A padded thigh cuff stands on the inner side of a robot leg, on a plastic block 120 mm long and 64 mm wide. Between that block and the leg's 3 mm plastic cover, something must spread the load: the wearer's thigh pulls forward or back with about 125 N, 100 mm away from the cover. Behind the cover lies a metal plate with M4 threads. Measured down the leg from the hip axis, the block reaches from 185 to 305 mm, and its four screws are at 226 and 284 mm, 18 mm to either side of the middle; four more threads are free at 120 and 150 mm, 40 mm to either side. The cover is flat over a width of 120 mm there. Build four a year.

The cuff's pull acts 100 mm from the cover, so it tips the block with 12.5 Nm. On its own the block would press its 64 mm wide foot into 3 mm of plastic. A flat plate under it, 96 mm wide, gives the moment a broader base, and its 205 mm length reaches all eight threads. It ends at 290.5 mm, so the block's last 14.5 mm, below its screws, overhang it; the other 105.5 mm carry the moment, which turns about the leg's length.

The four outer screws hold the plate by itself, so it stays on the leg when the cuff comes off. The block's four screws pass through it into the same metal behind the cover.

It needs no bend and no thread: 3 mm sheet of 6061 is laser-cut with eight 4.5 mm holes for M4. The upper end narrows to 48 mm. All corners are rounded to 6 mm, and tumbling takes off the edges before anodising, as the part lies next to the wearer's thigh.

The part in build123d (millimetres):

```python
"""Thigh rail. The origin is the middle of its face toward the wearer, 188 mm down the leg from the hip axis; x points down the leg, z toward the cover."""

from math import atan2, cos, degrees, pi, radians, sin, sqrt
from types import SimpleNamespace as Sizes
from build123d import *

Z = Vector(0, 0, 1)
FRONT = -1
CLEAR = {2.5: 2.9, 3: 3.4, 4: 4.5, 5: 5.5, 6: 6.6, 8: 9, 10: 11}
THIGH = 440
LEG = Sizes(
    name="Leg", radius=40, stroke=105, rope=3, ropes=(-1.6, 1.6), plane=19, idler_r=25,
    main=(49, 59), guide=(-29, -25), drum=(14, 48.5), drum_d=83, hub=None, barrel=(9, 18), lead_off=(-45, 5), bend=15, neck=7, slit=3.2,
    pin=20, pin_bore=11, pin_head=(34, 2.5), pin_end=8, bearing=(20, 42, 15), race=((38, 3), (33, 15)), inner_face=28, bearing_at=(15, 33.5), seats=(30, 33.5), spacer=26, lock_nut=(32, 6),
    hub_screw=6, hub_tap=15.5, hub_circle=31, hub_index=(45, 90), hub_holes=(0, 90, 180, 270), hub_dowels=(), dowel=(6, 16),
    screw=16, lead=5, bore=7, journal=12, nut_at=136, nut=28, nut_gap=4, overrun=3.5, collar=(34, 3), nose=26, nut_bearing=(30, 47, 18),
    housing=54, wall=4, foot=(14, 8), mount=5, mount_length=20, mount_y=20, mount_z=(6, -7), dowel_y=8, lid=5, lid_screw=4, lid_pitch=43,
    motor=(44, 76), encoder=(36, 12), shaft=6, pilot=(20, 2), motor_x=-2, centres=55.1, motor_screw=4, motor_pitch=34,
    tooth=3, teeth=(50, 20), belt=9, belt_back=1.2, wheel_hub=40, recess=29, coupling=(25, 32), grip=10, spigot=12, yoke=10, yoke_web=3, yoke_boss=20, roller=(10, 4), stud=5,
    idler_w=10, axle=(12, 18), needle=16, fork=(20, 18), fork_end=12, tie=8, tie_nut=(6.5, 8), tie_length=35, take_up=6,
    post=Sizes(thick=8, y=(-8, 13), top=8, finger=14, heel=(13, 16, 7), dowel=4.5, screw=8, screw_length=16),
    sleeve=9.1, plug=10, plug_pitch=0.75, stop_pin=(8, 16), stop_r=28.5, stop_arc=180,
    lead_window=(72, -15, 26, 20), rated=40, peak=80, speed=242, amps=4.6, wire="AWG18", bus_wire="AWG18", contact=7, clip=5.2,
)
ARM = Sizes(
    name="Arm", radius=30, stroke=68, rope=2, ropes=(-1.1, 1.1), plane=15, idler_r=17,
    main=(36, 44), guide=(-14.5, -11.5), drum=(0, 35.5), drum_d=62, hub=(48, 11), barrel=(7, 11), lead_off=(-48, 15), bend=10, neck=5.5, slit=3.4,
    pin=15, pin_bore=9, pin_head=(24, 2), pin_end=0.5, bearing=(15, 28, 7), race=((24, 0.3), (21, 7)), inner_face=21, bearing_at=(6, 28.5), seats=(13, 28.5), spacer=20, lock_nut=(25, 5),
    hub_screw=4, hub_tap=12.5, hub_circle=19, hub_index=(0, 60), hub_holes=(60, 120, 240, 300), hub_dowels=(30, 150, 210, 330), dowel=(4, 12),
    screw=10, lead=2, bore=4.6, journal=8, nut_at=88, nut=19, nut_gap=3, overrun=2.5, collar=(23, 2), nose=17, nut_bearing=(20, 32, 14),
    housing=38, wall=3, foot=(10, 7), mount=4, mount_length=14, mount_y=14, mount_z=(4.5, -5), dowel_y=5.5, lid=3, lid_screw=3, lid_pitch=30,
    motor=(30, 60), encoder=(26, 11), shaft=4, pilot=(12, 1.5), motor_x=4, centres=36.6, motor_screw=3, motor_pitch=23,
    tooth=2, teeth=(48, 16), belt=6, belt_back=0.7, wheel_hub=26, recess=22, coupling=(20, 25), grip=8, spigot=10, yoke=7, yoke_web=2, yoke_boss=15, roller=(7, 3), stud=3,
    idler_w=8, axle=(8, 13), needle=12, fork=(14, 13), fork_end=8, tie=5, tie_nut=(4, 5.1), tie_length=25, take_up=5,
    post=Sizes(thick=6, y=(-4.5, 9.5), top=4.5, finger=10, heel=(10, 10, 5), dowel=3.5, screw=5, screw_length=12),
    sleeve=6.1, plug=7, plug_pitch=0.5, stop_pin=(6, 12), stop_r=21, stop_arc=165,
    lead_window=(39, -12, 20, 18), rated=27, peak=36, speed=148, amps=1.8, wire="AWG20", bus_wire="AWG22", contact=4, clip=4,
)
IDLER_TILT = 30
SEAT = 0.02
for k in (LEG, ARM):
    k.back_plane = k.plane + k.idler_r
    k.rim_at = k.hub[1] if k.hub else k.drum[0]
    k.stop_depth = k.stop_pin[1] - (k.main[1] - k.main[0])
    k.dowel_hole = k.dowel[0] + SEAT / 2
    k.groove, k.ridge = 4 * k.ropes[1], 0.3 * k.rope
    k.lid_at = k.nut_at + k.collar[1] + k.nut_bearing[2]
    k.housing_at = k.lid_at - k.nut_bearing[2] - k.wall
    k.belt_at = k.lid + 2.5
    k.wheels = [round(n * k.tooth / pi - k.tooth / 4, 2) for n in k.teeth]
    k.coupling_at = k.nut_at + k.nut + k.nut_gap
    k.yoke_at = k.coupling_at + k.coupling[1] + k.yoke_web - k.yoke / 2
    k.screw_length = k.stroke + k.nut + k.nut_gap
    k.nose_length = k.nut_at + k.nut - k.lid_at
    k.passage = k.barrel[0] + 0.5
    k.idler_d = 2 * k.idler_r + k.rope
    k.idler_x = k.plane + k.idler_r * sin(radians(IDLER_TILT))
    k.idler_y = -k.radius + k.idler_r * cos(radians(IDLER_TILT))
    k.fork_reach = k.idler_d / 2 + 1.5 + k.fork_end
    k.post_reach = k.fork_reach + k.take_up
    k.post.screw_at = (k.post.thick + k.post.heel[0] / 2, k.post.y[0] + k.post.heel[1] / 2)
    k.motor_y = -k.radius + sqrt(k.centres ** 2 - (k.plane - k.motor_x) ** 2)
    k.belt_angle = degrees(atan2(-(k.motor_y + k.radius), k.motor_x - k.plane))
THIGH_LINK = Sizes(
    name="Thigh", k=LEG, span=THIGH, joints=("hip", "knee"), senses=(1, 1), idler_at=332, board_at=140,
    main=[(-22, -12, 12), (0, -26, 26), (40, -46, 44), (118, -66, 60), (322, -60, 66), (440, -36, 36), (472, -18, 18)],
    guide=[(95, -56, 44), (112, -64, 60), (140, -66, 62), (300, -62, 65), (335, -60, 62)], main_windows=[(220, 0, 50, 30)], guide_windows=[(140, 6, 40, 34)],
    shell_screws=[(a, y) for a in (108, 252, 276, 318) for y in (-22, 22)], cuff_screws=[(a, y) for a in (226, 284) for y in (-18, 18)],
    rail_screws=[(a, y) for a in (120, 150) for y in (-40, 40)], bolts=[], dowels=[], taps=[], clips=[(100, 35), (180, 35), (260, -35)],
    rim_clips=[(292, FRONT)], clamps=[(326, -52, 0)],
)
THIGH_CUFF = Sizes(plate=(205, 96, 3), at=188, block=(120, 64, 26), block_at=245, band=(125, 4, 74), band_at=255, rivets=(-38, 0, 38), seat=6.6)
CUFF_SCREW = 4


def drill(places, along, d, depth):
    if places:
        add([Solid.make_cylinder(d / 2, depth, Plane(at, z_dir=along)) for at in places], mode=Mode.SUBTRACT)


def outline(points, radius=0):
    """A face through corner points, rounded by radius; a point's third number is a radius of its own."""
    with BuildSketch(mode=Mode.PRIVATE) as sketch:
        corners = [p[:2] for p in points]
        turn = sum(a[0] * b[1] - a[1] * b[0] for a, b in zip(corners, corners[1:] + corners[:1]))
        Polygon(*(corners if turn > 0 else corners[::-1]), align=None)
        for p in points:
            if r := p[2] if len(p) > 2 else radius:
                fillet(sketch.vertices().sort_by_distance((p[0], p[1], 0))[0], r)
    return sketch.sketch


def slab(face, start, end, plane=Plane.XY, mode=Mode.ADD):
    """Extrudes a face on that plane, from one offset to another."""
    extrude(plane.offset(start) * face, amount=end - start, dir=plane.z_dir, mode=mode)


long, wide, thick = THIGH_CUFF.plate
with BuildPart() as p:
    slab(outline([(-long / 2, -24), (24 - long / 2, -wide / 2), (long / 2, -wide / 2), (long / 2, wide / 2), (24 - long / 2, wide / 2), (-long / 2, 24)], 6), 0, thick)
    drill([(a - THIGH_CUFF.at, y, 0) for a, y in THIGH_LINK.cuff_screws + THIGH_LINK.rail_screws], Z, CLEAR[CUFF_SCREW], thick)

result = p.part
```
